- A push key for an incubator's control panel, used in two places. One is at the centre of a ring of other keys.
- The panel's bezel is 2.5 mm thick, and its back face is the datum. The key works in a round window of 9.8 mm diameter.
- Behind the bezel, the neighbouring keys leave a free radius of 6.5 mm round its axis.
- A thin film covers the bezel's front. The finger presses through it.
- On the key's axis is a switch. Its 3.5 mm stem ends 1.5 mm in front of the datum, and its body starts 2 mm behind the datum.
- It moves 0.25 mm at about 3 N and must return freely.
- It is fitted by hand from behind, before the film goes on.
- Two per panel, so 2,000 a year.

Since the film keeps out liquid and the switch gives the click, the key is only a link between them. I mould it in silicone, which can grip the stem by stretching.

Its cap is 9 mm in diameter, leaving 0.4 mm of play in the window. At 3.5 mm high, with its base 1 mm behind the datum, it ends level with the bezel's front and supports the film. The top edge is rounded by 0.5 mm.

A brim 11 mm in diameter and 0.7 mm thick keeps the key from passing through the window. Its 5.5 mm radius leaves 1 mm to the neighbouring keys, so pressing one doesn't drag another.

The 3.2 mm socket is 2.5 mm deep, which takes the stem to its end. The base stays 1 mm off the switch's body, four times the travel.

CAD program (CadQuery, mm):

```python
"""Round key. Its base lies on z = 0, 1 mm behind the bezel's back face; +z points to the finger."""

import cadquery as cq

KEY_R = 4.5
KEY_H = 3.5
KEY_BRIM = 1

brim = cq.Workplane("XY").circle(KEY_R + KEY_BRIM).extrude(0.7)  # keeps it behind the bezel
stem = cq.Workplane("XY").circle(1.6).extrude(2.5)  # stretches over the switch's 3.5 mm stem

key = (
    cq.Workplane("XY")
    .circle(KEY_R)
    .extrude(KEY_H)
    .faces(">Z")
    .edges()
    .fillet(0.5)
    .union(brim)
    .cut(stem)
)

result = key
```
